At the front of a robot arm's forearm, this piece carries the wrist between two supports and is itself held by one M4 screw on the forearm's axis, whose nut bears 57 mm behind the pitch axis. On the near side the wrist turns in a flanged bearing, 10 mm across, its flange resting 18 mm from the centreline; on the far side a micro servo (22.8 × 12.2 mm case, shaft 6 mm from the front end, M2 holes 28 mm apart) seats at 18 mm from outside. The wrist swings 180° and holds 100 g, the forearm's drive can stall at 1.08 N m, and one of the wrist's far screws, 19.6 mm behind the axis and 8.5 mm above, is tightened from outside with the wrist in place. Build 1,000 a year for indoor use.

Two sides and a web from one strip hold both supports in line, so the fork is cut by laser from 5052-H32 and folded into a U. The sheet is 2 mm: weight here loads every joint behind it, but 1.5 mm, some 4.5 g lighter, could stay bent after a stall.

The U is 36 mm wide outside, which puts bearing and servo on their faces, and 32 mm inside. The bearing's seat is reamed to 10.03 mm after folding, for bonding. The servo's window is 23.4 × 12.8 mm, with 2.2 mm holes for its M2 screws. The web is 20 mm high with a 4.2 mm hole for the M4 screw. A 3.2 mm hole in the far side lets a driver through to the wrist's screw.

If the tool is blocked while the roll drive stalls, the sides are pushed apart up and down with about 1.08 / 0.036 = 30 N each. This twists the thin web with 30 × 56 = 1,680 N mm. In 1.5 mm sheet that would be a shear stress of about 3 × 1,680 / (20 × 1.5²) = 112 MPa, where the sheet is sure to bear only some 0.58 × 160 = 93 MPa: about 20% over. The 2 mm sheet brings the stress down to 3 × 1,680 / (20 × 2²) = 63 MPa, about a third under, and it has to be tested.

The model, in build123d:

```python
"""Fork."""

from functools import cache
from build123d import *

T = 2  # sheet; in 1.5 a stalled roll drive could bend the web for good
BEND = 2 * T
M2_CLEAR = 2.2
M4_CLOSE = 4.2
SPARE_D = 3.2  # close holes for M3 screws, and for the user's own fittings
LEAD_IN = 0.3
BOND = 0.03  # play for retaining compound
WRIST_ANGLE = 7
MICRO_L = 22.8
MICRO_SHAFT = 6
MICRO_MID = MICRO_L / 2 - MICRO_SHAFT
MICRO_HOLES = [MICRO_MID - 14, MICRO_MID + 14]
MICRO_WINDOW_L, MICRO_WINDOW_W = 23.4, 12.8
PIVOT_OD = 10
SEAT_D = PIVOT_OD + BOND  # reamed; each bearing is bonded in once its inner ring is clamped
FORK_HALF, FORK_L, FORK_WEB_HALF = 18, 57, 10
CARRIER_STANDOFFS = [(-13.5, 0), (20.5, 6)]
ABOVE = (Align.CENTER, Align.CENTER, Align.MIN)


def outline(*corners):
    """A polygon; a corner's third number is its radius."""
    with BuildSketch() as sketch:
        with BuildLine():
            Polyline(*[c[:2] for c in corners], close=True)
        make_face()
        for x, y, radius in (c for c in corners if len(c) == 3):
            fillet(sketch.vertices().sort_by_distance((x, y, 0))[0], radius)
    return sketch.sketch


def bend_section(centre, start, angle=90, sheet=T):
    """The sheet's section through a bend."""
    with BuildSketch() as sketch:
        with BuildLine():
            inner, outer = (CenterArc(centre, r, start, angle) for r in (sheet, 2 * sheet))
            Line(inner @ 0, outer @ 0)
            Line(inner @ 1, outer @ 1)
        make_face()
    return sketch.sketch


def holes(*spots):
    """Round holes, each x, y and diameter."""
    with BuildSketch() as sketch:
        for x, y, d in spots:
            with Locations((x, y)):
                Circle(d / 2)
    return sketch.sketch


def slot(start, end, width):
    with BuildSketch() as sketch:
        SlotCenterPoint(((start[0] + end[0]) / 2, (start[1] + end[1]) / 2), end, width)
    return sketch.sketch


def side_plane(y):
    """A plane across the robot at y, with X and Z as its axes; it looks toward -y."""
    return Plane.XZ.offset(-y)


def bearing_seat(at, inward, sheet=T):
    """The reamed seat of a flanged bearing in the sheet, with its lead-in."""
    with BuildPart() as seat:
        with Locations(Plane(at, z_dir=inward)):
            Cylinder(SEAT_D / 2, sheet, align=ABOVE)
            Cone(SEAT_D / 2 + LEAD_IN, SEAT_D / 2, LEAD_IN, align=ABOVE)
    return seat.part


def turned_by(angle, *spots):
    return [tuple(Vector(spot).rotate(Axis.Z, angle))[:2] for spot in spots]


def fork_side(nose):
    with BuildSketch() as sketch:
        add(outline((nose, 11, 10.8), (nose, -11, 10.8), (19.5, -13.2), (21.5, -12.1), (34.5, -12.9), (36, -14.3), (47, -15, 10), (FORK_L - BEND, -11),
                    (FORK_L - BEND, 11), (47, 15, 10)))
        add(holes(*[(26 + 7.4 * k, 8.7 + 0.5 * k, SPARE_D) for k in range(3)]), mode=Mode.SUBTRACT)
        add(slot((30.7, -5), (38, -5), 3.6), mode=Mode.SUBTRACT)
    return sketch.sketch


@cache
def make_fork():
    """A driver reaches the carrier's two far screws past the far side's shorter nose, and through a hole in it."""
    root_x, web_flat = FORK_L - BEND, FORK_HALF - BEND
    with BuildPart() as fork:
        extrude(Plane.XY.offset(-FORK_WEB_HALF) * bend_section((root_x, web_flat), 0), 2 * FORK_WEB_HALF, dir=(0, 0, 1))
        mirror(about=Plane.XZ)
        with BuildSketch(Plane.YZ.offset(FORK_L - T)):
            Rectangle(2 * web_flat, 2 * FORK_WEB_HALF)
            Circle(M4_CLOSE / 2, mode=Mode.SUBTRACT)
        extrude(amount=T)
        extrude(side_plane(-FORK_HALF) * fork_side(-13), T, dir=(0, 1, 0))
        add(bearing_seat((0, -FORK_HALF, 0), (0, 1, 0)), mode=Mode.SUBTRACT)
        with BuildSketch(side_plane(FORK_HALF)):  # micro servo, holes 28 apart
            add(fork_side(-11.8))
            with Locations((MICRO_MID, 0)):
                Rectangle(MICRO_WINDOW_L, MICRO_WINDOW_W, mode=Mode.SUBTRACT)
            add(holes(*[(x, 0, M2_CLEAR) for x in MICRO_HOLES]), mode=Mode.SUBTRACT)
            add(holes((*turned_by(WRIST_ANGLE, CARRIER_STANDOFFS[1])[0], SPARE_D)), mode=Mode.SUBTRACT)
        extrude(amount=T)
    return fork.part


result = make_fork()
```
